Two USB power packs ride side by side on the top deck of a plant-inspection rover, and this part holds them.
- Packs: 90 x 42 x 22 mm, 125 g each, long side along x. The USB socket is in the -x end, 15 mm above the pack's base; its plug is 7 mm thick.
- Fixing to the deck: four M3 screws, from the part's datum at x -25 and 31, y -12 and 20. The heads must not touch the packs.
- Room from the same datum: x -55 to 49, y -47 to 60, less a deck screw's head, 5.7 mm across, at x -41, y 52, and the rim of a cable grommet, 24 mm across, at x 51, y 60.
- Hold the packs against 3 g knocks, about 4 N each, yet let them out without tools.
- Sun and warm, damp air.
- 20 a year.

Twenty trays a year suit filament printing, and ASA stands the sun. The tray is 96 x 92 x 20 mm and printed on its underside, with light infill, since the loads are only a few newtons.

Two pockets of 90.6 x 42.6 mm give each pack 0.3 mm a side, with a 2 mm rib between them. They are 10 mm deep. The plug's underside is 11.5 mm above the pack's base, so it passes over the wall and the end needs no notch.

The screws lie under the packs. Their heads sink into counterbores in the 10 mm floor and clamp on 3 mm of plastic. A groove across the underside, 6 mm wide and 1.6 mm deep, passes a releasable cable tie round tray and packs. The tie holds them down and opens by hand, and the tray still sits flat on the deck.

The part in CadQuery (millimetres):

```python
"""Pack tray."""

import cadquery as cq

CHANNEL = 32
PITCH = 16
RING = PITCH / 2  # radius of the rings of small holes in the frame's rails, under the deck
FRAME_L = 288
CROSS_X = (FRAME_L - CHANNEL) / 2
M3_CLEAR = 3.4
TRAY_AT, TRAY, TRAY_FLOOR, TRAY_SEAT = (-95, -52), (96, 92, 20), 10, 3
TRAY_SCREWS = [(x, y) for x in (-CROSS_X + RING, -4 * PITCH) for y in (-2 * PITCH, -4 * PITCH)]
PACK = (90, 42, 22)
PACK_PITCH = 44.6
TIE_W = 4.8
TIE_T = 1.2

tray = (
    cq.Workplane("XY")
    .rect(*TRAY[:2])
    .extrude(TRAY[2])
    .edges("|Z")
    .fillet(3)
    .copyWorkplane(cq.Workplane("XY", origin=(0, 0, TRAY_FLOOR)))
    .rarray(1, PACK_PITCH, 1, 2)
    .rect(PACK[0] + 0.6, PACK[1] + 0.6)
    .cutBlind(TRAY[2])
    .copyWorkplane(cq.Workplane("XY", origin=(0, 0, TRAY_FLOOR)))
    .pushPoints([(x - TRAY_AT[0], y - TRAY_AT[1]) for x, y in TRAY_SCREWS])
    .cboreHole(M3_CLEAR, 7, TRAY_FLOOR - TRAY_SEAT)
)
tie_way = cq.Workplane("XY").box(
    TIE_W + 1.2, TRAY[1], TIE_T + 0.4, centered=(True, True, False)
)  # way for the tie

result = tray.cut(tie_way)
```
